A steel tube column, 139.7 mm outside and 9.5 mm in the wall, stands upright on a thick steel slab and holds up the frame of a vibration machine. We need the piece that joins the two. It is welded to the tube's lower end.

Taking the column's axis as datum, the slab has four M16 threads at ±82 mm in both directions. Their hexagon heads are 24 mm across flats and are tightened from above with the column in place.

The column presses down with 10 kN. As the machine sweeps through a resonance, up to 24 kN is added or taken away, many times over. Nothing else stands near it. Indoor use, 48 a year.

A square flange of S235, 215 mm wide and 19.05 mm thick, does this with one laser cut. Four 18 mm holes suit the M16 threads. The bolts stand 116 mm from the axis on the diagonals, which leaves 32 mm between tube and hexagon for weld and spanner.

Taking the whole 24 kN as pull, each bolt carries 6 kN, 46 mm outside the tube. That bends the corner with 280 N m over a 164 mm wide section: 28 MPa, low enough for a load that repeats.

The corners are clipped by 10 mm, and a 60 mm hole in the middle opens into the tube.

CAD program (FreeCAD, mm):

```python
"""Column foot."""

import FreeCAD as App
import Part
from FreeCAD import Vector

T19 = 19.05
CLEARANCE = {5: 5.5, 6: 6.6, 8: 9, 10: 11, 12: 13.5, 16: 18, 20: 22, 24: 25}

FLANGE, FLANGE_CLIP, FLANGE_BOLT = 215, 10, 82
COLUMN_VENT_D = 60


def bolt_square(z, x=0, y=0):
    return [Vector(x + dx, y + dy, z)
            for dx in (-FLANGE_BOLT, FLANGE_BOLT)
            for dy in (-FLANGE_BOLT, FLANGE_BOLT)]


FLANGE_BOLTS = bolt_square(0)

half = FLANGE / 2
flat = half - FLANGE_CLIP
outline = Part.makePolygon([
    Vector(half, -flat, 0),
    Vector(half, flat, 0),
    Vector(flat, half, 0),
    Vector(-flat, half, 0),
    Vector(-half, flat, 0),
    Vector(-half, -flat, 0),
    Vector(-flat, -half, 0),
    Vector(flat, -half, 0),
    Vector(half, -flat, 0),
])
part = Part.Face(outline).extrude(Vector(0, 0, T19))

vent = Part.makeCylinder(COLUMN_VENT_D / 2, T19)
holes = [Part.makeCylinder(CLEARANCE[16] / 2, T19, at) for at in FLANGE_BOLTS]

result = part.cut([vent] + holes)
Part.show(result)
```
